Two equal side walls form the bent nose at the top of a boom machine's tower and hold the pin of the next boom link. Origin at the lower corner of the tower tube's end; x along the tower, z toward its top face.

- Tube end: a straight edge from (0, 0) to (-100, 350), with an 8 mm wall.
- Pin boss: a 100 mm round tube across both walls at (944, -345).
- A hose-carrier bracket bolts to one wall with two M12 at (20, 148) and (65, 94).
- A floor plate of 230 x 10 mm and a shorter roof plate will join the walls.
- Together the walls take 120 kN at the pin, along x, and 63 kN m at the tube.
- Keep within 100 mm of the pin's axis beyond the pin, where the next link swings: its back plate passes at 142 mm.
- Make 80 a year.

Bending is greatest at the tube, so the wall starts at its full end length of 364 mm and tapers toward the pin. At 10 mm thick, one wall has a section modulus of 10 x 364² / 6 = 221 cm³. Half of 63 kN m then gives 143 MPa. At the top edge's bend 170 mm remain, and 120 kN on a 0.20 m lever gives about 150 MPa with the floor plate, nearly 300 without.

S355 plate, laser-cut, gives this outline without tooling. The floor edge runs straight, so the floor can be a flat plate. The top edge has one bend with a 400 mm radius, which avoids a notch. Two 60 mm corners round off the end beyond the pin.

The boss's hole is 100.3 mm, close enough to position the tube and weld it all round. Both walls get the two tapped M12 holes, though only one uses them. That keeps a single piece for both sides.

The part in build123d (millimetres):

```python
"""Nose side, drawn flat: x along the tower, y toward its top face (the brief's z), thickness along z.
The origin is the tower's foot pin; the brief's origin, the lower corner of the tube's end, lies at (4370, -295)."""

import math
from build123d import *

TOWER_FLY = (250, 350, 8)
TOWER_MID = -120
FLY_KNEE = 4320
KNEE_BEVEL = 16
NOSE_PIN = (5314, -640)
PUSH_TUBE = (100, 200, 4)
PUSH_BEND = (4330, 220)
PUSH_SLANT = 50
SEAM_GAP = 0.3
SCREWS = {  # size: pitch, socket head, key, across flats, hexagon head, nut, clearance hole
    3: (0.5, 5.5, 2.5, 5.5, 2, 2.4, 3.4), 5: (0.8, 8.5, 4, 8, 3.5, 4.7, 5.5), 6: (1, 10, 5, 10, 4, 5.2, 6.6), 8: (1.25, 13, 6, 13, 5.3, 6.8, 9),
    10: (1.5, 16, 8, 16, 6.4, 8.4, 11), 12: (1.75, 18, 10, 18, 7.5, 10.8, 13.5), 16: (2, 24, 14, 24, 10, 14.8, 17.5), 20: (2.5, 30, 17, 30, 12.5, 18, 22),
    30: (3.5, 45, 22, 46, 18.7, 25.6, 33)}
Z = Vector(0, 0, 1)


def point(frame, x, y=0, z=0):
    return (frame * Pos(x, y, z)).position


def pin_at(frame, spot):
    return point(frame, spot[0], 0, spot[1])


def outline(corners):
    """A closed outline; a third number rounds that corner."""
    with BuildSketch() as sketch:
        area = sum(a[0] * b[1] - a[1] * b[0] for a, b in zip(corners, [*corners[1:], corners[0]]))
        Polygon(*[c[:2] for c in (corners if area > 0 else corners[::-1])], align=None)
        for x, y, *radius in corners:
            if radius:
                fillet(sketch.vertices().sort_by_distance((x, y, 0))[0], radius[0])
    return sketch.sketch


def plate(thick, corners, holes=(), windows=()):
    """A cut plate on z = 0. corners: an outline, or the diameter of a disc. holes: x, y, diameter."""
    with BuildPart() as piece:
        with BuildSketch():
            add(outline(corners)) if isinstance(corners, list) else Circle(corners / 2)
            for x, y, d in holes:
                with Locations((x, y)):
                    Circle(d / 2, mode=Mode.SUBTRACT)
            for window in windows:
                add(outline(window), mode=Mode.SUBTRACT)
        extrude(amount=thick)
    return piece.part


def rod(d, a, b):
    a, b = Vector(a), Vector(b)
    return Solid.make_cylinder(d / 2, (b - a).length, Plane(a, z_dir=b - a))


def tapped(spot, way, size, depth, pitch=None, blind=False):
    return dict(at=Vector(spot), way=way, d=size, depth=depth, pitch=pitch or SCREWS[size][0], blind=blind)


def drill(blank, *holes):
    """The blank with its drilled, reamed and tapped holes. A blind thread has three pitches of core hole under it."""
    with BuildPart() as piece:
        add(blank)
        for h in holes:
            spot, way, d, depth = h["at"], h["way"], h["d"], h["depth"]
            add(rod(d, spot - way * (0 if h.get("male") else d / 8), spot + way * depth), mode=Mode.ADD if h.get("male") else Mode.SUBTRACT)
            if h["blind"]:
                core, end = d - h.get("pitch", 0), spot + way * (depth + 3 * h.get("pitch", 0))
                add([rod(core, spot, end), Solid.make_cone(core / 2, 0, 0.3 * core, Plane(end, z_dir=way))], mode=Mode.SUBTRACT)
    piece.part.blank, piece.part.holes = blank, holes
    return piece.part


def taps(spots, thick, size, pitch=None):
    return [tapped((x, y, thick), -Z, size, thick, pitch) for x, y in spots]


KNEE = [(FLY_KNEE - s * TOWER_FLY[1] / 2 * math.tan(math.radians(KNEE_BEVEL)), TOWER_MID + s * TOWER_FLY[1] / 2) for s in (1, -1)]
NOSE_TOP, NOSE_BOTTOM = [(4860, -330), (5410, -610)], [KNEE[1], (5345, -735)]
PUSH_Y = TOWER_FLY[0] / 2 + PUSH_TUBE[0] / 2
PUSH_KNEE = Pos(PUSH_BEND[0], PUSH_Y, PUSH_BEND[1]) * Rot(0, PUSH_SLANT, 0)
PUSH_BOLTS = [(x, -PUSH_TUBE[1] / 2 - 90) for x in (320, 390)]  # along and across the push tube's leg

blank = plate(10, [KNEE[0], KNEE[1], (*NOSE_BOTTOM[1], 60), (*NOSE_TOP[1], 60), (*NOSE_TOP[0], 400)], [(*NOSE_PIN, 100 + SEAM_GAP)])

result = drill(blank, *taps([(spot.X, spot.Z) for spot in (pin_at(PUSH_KNEE, bolt) for bolt in PUSH_BOLTS)], 10, 12))
```
